Each corner of a pool robot has a bumper wheel with a rubber tyre, 70 mm outside and 22 mm high, moulded round this hub; 40,000 hubs a year. Heights count from the tyre's underside. The wheel turns on a fixed plastic sleeve, which tapers from 9.25 mm diameter at 8.5 mm to 9.0 mm at 22.4 mm. The sleeve's head, 13 mm across, lies below, from 6 to 8.5 mm, and a boss of the hull above, from 22.4 mm.

Two of the four wheels are driven at 100 rpm by a cross pin through a vertical spindle, its centre at 4.7 mm. It is a slotted spring pin ISO 8752, 2 × 24 mm, whose free ends are 2.3 to 2.4 mm thick. The hull is lowered over the spindles blind, so the pin must engage at any angle. It can deliver 0.18 N·m. Pool water and sun reach the wheel.

Blind engagement shapes the underside. A ring of 17 to 21.4 mm diameter carries eight pointed dogs, and the slopes between them guide the pin to two opposite slots of the eight, whichever way it lies. The slots are 2.6 mm wide, for the pin's free ends and not for its nominal 2 mm: the ends are up to 2.4 mm thick, and a slot of 2.1 mm would be 0.3 mm too narrow for them. The slots end at 6.2 mm: the pin's top reaches 4.7 + 1.2 = 5.9 mm, and the wheel can sink by 0.2 mm, which leaves 0.1 mm. An end at 5.8 mm would be 0.3 mm too low. The flat left on each point widens from almost nothing at the inside to about 1.7 mm at the outside; a pin that happens to rest there drops in once the wheel is turned a little. In a jam it pushes with 180 / (2 × 9.6) = 9.4 N on each side, under 1 MPa of shear in a dog.

I mould the hub in polypropylene: it runs on a plastic sleeve in water, chlorine doesn't harm it, and a thermoplastic rubber tyre can be moulded onto it. It must be a black grade stabilised against UV, as plain polypropylene goes brittle in the sun. The rim is 54 mm across, with a flange 2 mm high and 2 mm deep at mid-height that keys the tyre against sliding off.

The bore follows the sleeve's taper with 0.2 mm of play and starts 0.2 mm above its head. A thin web with eight openings joins bore and rim and drains water.

The model, in CadQuery:

```python
"""Wheel hub."""

import math
import cadquery as cq

WHEEL_H = 22
RIM_D = 54
SLEEVE_D = 9
SLEEVE_Z = (6, 8.5, WHEEL_H + 0.4, 29)
SLEEVE_TAPER = 0.009
CROWN_R, CROWN_DOGS, CROWN_GABLE, CROWN_PIN = (8.5, 10.7), 8, 3.2, 4.7  # pointed dogs under the hub, which the spindle's cross pin finds at any angle
RUN = 0.2
END_PLAY = 0.2


def turned(*points):
    """A solid of revolution about z through (radius, z) points."""
    return cq.Workplane("XZ").polyline(points).close().revolve(360, (0, 0, 0), (0, 1, 0))


def both_sides(half):
    return half + [(-x, y) for x, y in half[::-1]]


def athwart(points, x):
    """A solid with an outline through (y, z) points, drawn along x between two limits."""
    return cq.Workplane("YZ").workplane(offset=x[0]).polyline(points).close().extrude(x[1] - x[0])


def sleeve_r(z):
    return SLEEVE_D / 2 + SLEEVE_TAPER * (SLEEVE_Z[2] - z)


CROSS_PIN_END = 2.4  # the 2 mm spring pin is up to this thick at its free ends

mid, r, foot = WHEEL_H / 2, RIM_D / 2, SLEEVE_Z[1] + END_PLAY
bore, (inner, outer) = lambda z: sleeve_r(z) + RUN / 2, CROWN_R
hub = turned((bore(foot) + 0.4, foot), (6.6, foot), (6.7, 16.5), (inner - 0.15, 16.5), (inner, 0), (outer - 0.15, 0), (outer, 16.5), (r - 2.3, 16.5), (r - 2, 0), (r - 0.2, 0),
             (r, mid - 1), (r + 2, mid - 1), (r + 2, mid + 1), (r, mid + 1), (r - 0.2, WHEEL_H), (r - 2.2, WHEEL_H), (r - 2.3, 19), (22, 19), (21.9, 21), (20.3, 21), (20.2, 19),
             (6.8, 19), (6.7, WHEEL_H), (bore(WHEEL_H), WHEEL_H), (bore(foot), foot + 0.4))
hub = hub.cut(cq.Workplane("XY").workplane(offset=16).polarArray(15.5, 0, 360, 8).slot2D(8.5, 5, 90).extrude(4))

mouth, slot, top = inner * math.tan(math.pi / CROWN_DOGS) - 0.25, CROSS_PIN_END / 2 + 0.1, CROWN_PIN + CROSS_PIN_END / 2 + END_PLAY + 0.1
notch = athwart(both_sides([(mouth, 0), (slot + 0.04, CROWN_GABLE), (slot, top)]), (inner - 1.5, outer + 1))
for i in range(CROWN_DOGS):
    hub = hub.cut(notch.rotate((0, 0, 0), (0, 0, 1), i * 360 / CROWN_DOGS))

result = hub
```
